This piece passes a robot's drive torque from its shaft to the lugs of a rubber track belt. The lugs are 10 mm thick with round tips, 7 mm high and 30 wide, and follow each other every 25 mm along a cord line 2 mm outside the belt's running face. Two plain rims of 59.7 mm diameter stand against its faces and carry that running face; each has four M4 clearance holes on a 33 mm circle and is 16 mm thick. The shaft is 15 mm with a 5 × 5 × 25 key that stands 2 mm proud. The rims have a keyway too, so that the bolted sprocket slides on over the key; their four holes are evenly spaced, the first 45° from it. Peak torque is 15 N m, in wet grit. We need 40 a year.

The cord runs at 59.7 + 4 = 63.7 mm diameter, and π × 63.7 / 25 gives eight pockets. Each is 11 mm wide and ends 0.5 mm below the lug's tip, so some grit does no harm. The teeth between them are at least 10.3 mm thick.

The disc is 32 mm wide, 1 mm more than the lug on each side. At 59.1 mm it is smaller than the rims, so the belt rests on them and the disc only drives.

It is turned from 6061, then the pockets are milled and the keyway broached. At 15 N m the key pushes with 2,000 N on 20 × 2 mm, or 50 MPa, well inside what 6061-T6 bears. Four M4 threads in each face are 10.5 mm deep, and 4 mm of metal stays between opposite holes. Anodising guards the teeth against wear.

CAD program (FreeCAD, mm):

```python
"""Sprocket disc. Eight pockets take the belt's lugs."""

import math
import FreeCAD as App
import Part
from FreeCAD import Vector

CARCASS = 4
LUG_PITCH = 25
LUG_R = 5
LUG_H = 7
GROOVE_W = 32
TEETH, POCKET_R, RIM_PCD = 8, 5.5, 33
SPROCKET_D = round(TEETH * LUG_PITCH / math.pi - CARCASS, 1)
SHAFT_D = 15
PITCH = {2: 0.4, 2.5: 0.45, 3: 0.5, 4: 0.7, 5: 0.8, 6: 1, 8: 1.25}
Z = Vector(0, 0, 1)


def around(diameter, count, start=45):
    """Points on a bolt circle."""
    return [(diameter / 2 * math.cos(a), diameter / 2 * math.sin(a)) for a in (math.radians(start + 360 * k / count) for k in range(count))]


def turn(section):
    """Revolves the half section (diameter, z) about z."""
    points = [Vector(d / 2, 0, z) for d, z in section]
    return Part.Face(Part.makePolygon(points + points[:1])).revolve(Vector(0, 0, 0), Z, 360)


def tapped(origin, way, size, thread, depth):
    """Blind tapped hole: the thread at its major diameter, then the tap drill and its point."""
    core = size - PITCH[size]
    hole = turn([(0, 0), (size, 0), (size, thread), (core, thread), (core, depth), (0, depth + 0.3 * core)])
    hole.Placement = App.Placement(origin, App.Rotation(Z, way))
    return hole


KEY_W = 5
KEY_TOP = 9.8
POCKET_AT, DISC_D = SPROCKET_D / 2 - LUG_H + LUG_R, SPROCKET_D - 0.6
RIM_HOLES, DISC_THREAD = around(RIM_PCD, 4), (10.5, 13)


def keyway(length):
    return Part.makeBox(KEY_TOP, KEY_W, length, Vector(0, -KEY_W / 2, 0))


def pocket():
    """Profile of the pocket on +x, open past the rim."""
    a, b = Vector(POCKET_AT, POCKET_R, 0), Vector(POCKET_AT, -POCKET_R, 0)
    c, d = b + Vector(10, 0, 0), a + Vector(10, 0, 0)
    return Part.Face(Part.Wire([
        Part.Arc(a, Vector(POCKET_AT - POCKET_R, 0, 0), b).toShape(),
        Part.LineSegment(b, c).toShape(),
        Part.LineSegment(c, d).toShape(),
        Part.LineSegment(d, a).toShape(),
    ]))


profile = Part.Face(Part.Wire(Part.makeCircle(DISC_D / 2)))
profile = profile.cut([pocket().rotated(Vector(0, 0, 0), Z, 360 * k / TEETH) for k in range(TEETH)])
disc = profile.Faces[0].extrude(Vector(0, 0, GROOVE_W))

tips = [e for e in disc.Edges if isinstance(e.Curve, Part.Line) and math.hypot(e.CenterOfMass.x, e.CenterOfMass.y) > DISC_D / 2 - 0.01]
disc = disc.makeFillet(1, tips)

disc = disc.cut([Part.makeCylinder(SHAFT_D / 2, GROOVE_W), keyway(GROOVE_W)])
disc = disc.cut([tapped(Vector(x, y, z), way, 4, *DISC_THREAD) for x, y in RIM_HOLES for z, way in ((0, Z), (GROOVE_W, Vector(0, 0, -1)))])

result = disc
Part.show(result)
```
